A quadcopter's battery is changed through its rear wall, without tools, and the door must stay on the craft. Take the hinge axis as datum, with y to the rear and z up. The body offers a 2.2 mm wide cradle for a pin on each side, from 8.2 to 11.2 mm off the centre line, closed 1.1 mm above the axis. The doorway is 28.2 mm wide at its narrowest, and the fixed rim over it has its lower edge at z 18.4 and its inner face at y 6.6. Behind the door lies a 25 x 8 mm cell, its end at y -0.9 and its middle at z 7.4, to be held by a foam pad 5 mm thick, squeezed to 3.6 mm. The cell's leads leave that end on the +x side, 6.6 to 11 mm off the centre line, and loop up behind the door as far as y 4.9; pad and ribs must keep clear of them. The door swings through 90 degrees, where its underside meets a ledge on the body, 14 mm wide, at y -0.9 and z -3.1 to -4.2. It should open with light finger force, hundreds of times; 100,000 a year.

A separate spring or catch would add a part to lose, so door, pins and latch are one ABS moulding. It draws along the craft's length, which forms the latch's gap without a slide.

The latch decides the shape. Its barb must drop 0.85 mm to clear the rim. A single leg 7 mm long and 1.5 mm thick would strain by 1.5 x 1.5 x 0.85 / 7² = 3.9 %, too much for ABS in repeated use. I fold it into a hairpin that reaches into the body, so that two legs and the bow share the bend. I estimate 0.9 % of strain and a release at about 5 N, both to be tested. The two tips stand out to be pinched.

The panel is 28 mm wide and 1.05 mm thick. A 16 mm wide tongue joins it to two 2 mm pins, each 3 mm long. Three ribs inside end in level edges that carry the foam pad.

The model, in CadQuery:

```python
"""Battery door, closed, in the craft's place: the origin is on the ground under the craft's middle, and the hinge axis lies at y 26.3, z 52.6."""

import math
import cadquery as cq

ROTOR_X, ROTOR_Y = 90, 87
ARM = cq.Plane(origin=(ROTOR_X, ROTOR_Y, 0), xDir=(ROTOR_X, ROTOR_Y, 0), normal=(0, 0, 1))
SEAM_Z = 71
WALL = 0.9
RIB = 0.9
WAIST = 33.8
POD_R, POD_SHIFT = 15.5, 1.3
ARM_OUTLINE = [(-92, 17.2), (-80, 12.7), (-65, 9.9), (-50, 8.5), (-32, 7.9), (-20, 8.5), (-11, 11.4), (-4.5, 14.3)]  # along the arm, half width
KEEL = [(0, 48.5), (8, 49), (14, 51.1), (20, 55.4), (26, 59.4), (33, 62.4), (41, 64), (52, 65), (70, 65.5)]  # distance from the centre plane, height
FULLNESS = [(0, 0.95), (100, 0.95), (124, 1)]  # how square the shoulders are, along an arm
BAY_FRONT = -17.6
BAY_FLOOR = 56
DOOR_W, DOOR_TONGUE, DOOR_GAP, DOOR_T = 28, 16, 0.2, 1.05
DOOR_SILL = 54.4
HINGE_Y, HINGE_Z, PIN_D, PIN_L = 26.3, 52.6, 2, 3
LATCH_W, LATCH_T, LATCH_Y, LATCH_Z, GRIP_Y, BARB = 7, 1.5, 23.1, (64.9, 70), 35.8, 0.85
BOW_R = (LATCH_Z[1] - LATCH_Z[0]) / 2
CELL_L = 43
CELL_T = 8
PAD_X = -2.5
PAD_W = 17
PAD_T = 5
PAD_SQUEEZE = 1.4
PAD_SEAT = BAY_FRONT + CELL_L + PAD_T - PAD_SQUEEZE


def curve(table, x):
    """The value at x on a smooth curve through a table, level at both ends."""
    xs = [row[0] for row in table]
    x = min(max(x, xs[0]), xs[-1])
    k = min(sum(v <= x for v in xs), len(xs) - 1)
    rates = [0, *((b[1] - a[1]) / (b[0] - a[0]) for a, b in zip(table, table[1:])), 0]
    p, q = (2 * a * b / (a + b) if a * b > 0 else 0 for a, b in (rates[k - 1:k + 1], rates[k:k + 2]))
    h = xs[k] - xs[k - 1]
    t = (x - xs[k - 1]) / h
    return (1 + 2 * t) * (1 - t) ** 2 * table[k - 1][1] + t * t * (3 - 2 * t) * table[k][1] + h * t * (1 - t) * ((1 - t) * p - t * q)


def slab(length, width, y0, y1, x, z, draft=0.6):
    """A block along y, length by width at y1 and wider toward y0."""
    grow = 2 * abs(y1 - y0) * math.tan(math.radians(draft))
    return (
        cq.Workplane("XZ", origin=(x, y1, z))
        .rect(length, width)
        .workplane(offset=y1 - y0)
        .rect(length + grow, width + grow)
        .loft(ruled=True)
    )


def rim(flank):
    """The seam of the rear right arm, from the middle of a waist to the pod's widest place."""
    side = -1 if flank else 1
    points = [ARM.toWorldCoords((s, side * w, 0)) for s, w in [*ARM_OUTLINE, (POD_SHIFT, POD_R)]]
    start, way = ((WAIST, 0, 0), (0, 1, 0)) if flank else ((0, WAIST, 0), (1, 0, 0))
    return cq.Edge.makeSpline([cq.Vector(start), *points], tangents=[cq.Vector(way), ARM.xDir])


RIMS = [rim(0), rim(1)]


def station(f):
    """Both seam points and the spine point of the section a fraction f out along the arm."""
    seams, way = [edge.positionAt(f) for edge in RIMS], ARM.xDir
    lag = cq.Vector(WAIST, WAIST, 0).dot(way) / 2 * math.exp(-7 * f) * (1 - f * f)
    return seams, way * ((seams[0] + seams[1]).dot(way) / 2 - lag)


def skin_point(place, flank, t):
    """A point of the lower skin at a station; t runs from the seam over the shoulder to the spine."""
    seams, spine = place
    across = spine - seams[flank]
    root = math.sqrt(across.Length)
    lean = 0.55 / root
    p = seams[flank] + across * (lean * t + (1 - lean) * t * t)
    rise = 1 - (1 - t) ** (curve(FULLNESS, spine.Length) * root)
    return cq.Vector(p.x, p.y, SEAM_Z + (curve(KEEL, p.x) - SEAM_Z) * rise)


def skin_section(f, inset, count=14, step=0.002):
    """One section from seam to seam, moved into the shell by inset."""
    here, before, after = station(f), station(max(f - step, 0)), station(min(f + step, 1))
    halves = []
    for flank in (0, 1):
        points = []
        for t in (k / count for k in range(count + 1)):
            p = skin_point(here, flank, t)
            if inset:
                if f in (0, 1):
                    along = ARM.xDir if f else cq.Vector(1 - flank, flank, 0)
                else:
                    along = skin_point(after, flank, t) - skin_point(before, flank, t)
                over = skin_point(here, flank, min(t + step, 1)) - skin_point(here, flank, max(t - step, 0))
                normal = along.cross(over).normalized()
                p = p + normal * math.copysign(inset, normal.z)
                if t == 0:
                    p = cq.Vector(p.x, p.y, SEAM_Z + 0.5)
            points.append(p)
        halves.append(points)
    spine = (halves[0][-1] + halves[1][-1]) * 0.5
    if f == 0:
        spine = cq.Vector(0, 0, spine.z)
    elif f == 1:
        spine = cq.Vector(here[1].x, here[1].y, spine.z)
    return [
        cq.Edge.makeSpline(points, parameters=list(range(count + 1)))
        for points in (halves[0][:-1] + [spine], [spine] + halves[1][-2::-1])
    ]


def pod_end(profile):
    """The round end of an arm: half a section, closed along the seam's level and the pod's axis, and revolved."""
    spine, seam = profile.startPoint(), profile.endPoint()
    middle = cq.Vector(spine.x, spine.y, seam.z)
    outline = cq.Wire.assembleEdges([profile, cq.Edge.makeLine(seam, middle), cq.Edge.makeLine(middle, spine)])
    axis = cq.Vector(spine.x, spine.y, 0)
    return cq.Solid.revolve(outline, [], 180, axis, axis + cq.Vector(0, 0, 1))


def skin(inset, rows=32):
    """The solid between the seam and the lower skin: one lofted arm with its revolved end, mirrored four ways."""
    sections = [skin_section(round(k / rows - 0.135 * math.sin(2 * math.pi * k / rows), 9), inset) for k in range(rows + 1)]
    arm = cq.Solid.makeLoft([cq.Wire.assembleEdges(edges) for edges in sections])
    end = pod_end(sections[-1][1])
    faces = [face for face in [*arm.Faces(), *end.Faces()] if face.geomType() != "PLANE"]
    faces += [face.mirror("YZ") for face in faces]
    faces += [face.mirror("XZ") for face in faces]
    level = sections[0][0].startPoint().z
    seam = [e for e in cq.Shell.makeShell(faces).Edges() if abs(e.positionAt(0.5).z - level) < 1e-3 and e.Length() > 1]
    lid = cq.Face.makeFromWires(cq.Wire.assembleEdges(seam))
    return cq.Solid.makeSolid(cq.Shell.makeShell([*faces, lid])).fix()


def latch_room():
    """The gap inside the door's hairpin latch, between its two legs."""
    low, high, bow = LATCH_Z[0] + LATCH_T, LATCH_Z[1] - LATCH_T, LATCH_Y + BOW_R
    return (
        cq.Workplane("YZ", origin=(-LATCH_W / 2 - 1, 0, 0))
        .moveTo(bow, low)
        .lineTo(40, low - 0.2)
        .lineTo(40, high + 0.25)
        .lineTo(bow, high)
        .threePointArc((LATCH_Y + LATCH_T, (low + high) / 2), (bow, low))
        .close()
        .extrude(LATCH_W + 2)
    )


def door_latch():
    """A hairpin: pinch its two tips, and the barb drops from behind the upper shell's rim."""
    (low, high), bow, catch = LATCH_Z, LATCH_Y + BOW_R, WAIST - WALL - 0.2
    return (
        cq.Workplane("YZ", origin=(-LATCH_W, 0, 0))
        .moveTo(bow, low)
        .lineTo(GRIP_Y, low - 0.15)
        .lineTo(GRIP_Y, high + 0.2)
        .lineTo(catch, high + 0.3)
        .lineTo(catch, SEAM_Z + BARB)
        .lineTo(catch - 0.5, SEAM_Z + BARB)
        .lineTo(catch - 3.8, high + 0.05)
        .lineTo(bow, high)
        .threePointArc((LATCH_Y, (low + high) / 2), (bow, low))
        .close()
        .extrude(2 * LATCH_W)
        .intersect(slab(LATCH_W - 0.4, 20, GRIP_Y + 0.2, LATCH_Y - 1, 0, high, draft=0.9))
        .cut(latch_room())
    )


def door_tongue():
    """The wedge between the door and its hinge."""
    ends = [
        cq.Wire.makePolygon([cq.Vector(x, y, z) for x, z in ((-half, low), (half, low), (half, high), (-half, high))], close=True)
        for y, half, low, high in (
            (HINGE_Y, DOOR_TONGUE / 2, HINGE_Z - 0.95, HINGE_Z + 0.9),
            (HINGE_Y + 10, DOOR_TONGUE / 2 - 0.2, HINGE_Z - 0.7, HINGE_Z + 5.4),
        )
    ]
    return cq.Workplane(obj=cq.Solid.makeLoft(ends, True))


def pad_seat():
    """Three ribs on the door, whose level edges carry the battery's pad."""
    rib = slab(PAD_W, RIB + 0.2, WAIST + 3, PAD_SEAT, PAD_X, BAY_FLOOR + CELL_T / 2)
    ribs = rib.union(rib.translate((0, 0, -2.6))).union(rib.translate((0, 0, 2.6)))
    return ribs.intersect(cq.Workplane(obj=skin(WALL / 2)))


def make_battery_door():
    door_h = SEAM_Z - DOOR_GAP - DOOR_SILL
    pin_length = DOOR_TONGUE + 2 * PIN_L
    pin = cq.Workplane("YZ", origin=(-pin_length / 2, HINGE_Y, HINGE_Z)).circle(PIN_D / 2).extrude(pin_length)
    latch_window = cq.Workplane("XY", origin=(0, WAIST, LATCH_Z[0] + 1)).rect(LATCH_W + 2, 8).extrude(SEAM_Z - LATCH_Z[0])
    return (
        cq.Workplane("XY", origin=(0, HINGE_Y + 9.5, DOOR_SILL))
        .rect(DOOR_W, 14)
        .extrude(door_h)
        .cut(cq.Workplane(obj=skin(DOOR_T)))
        .union(door_tongue())
        .intersect(cq.Workplane(obj=skin(0)))
        .union(pin)
        .cut(latch_window)
        .union(door_latch())
        .union(pad_seat())
    )


result = make_battery_door()
```
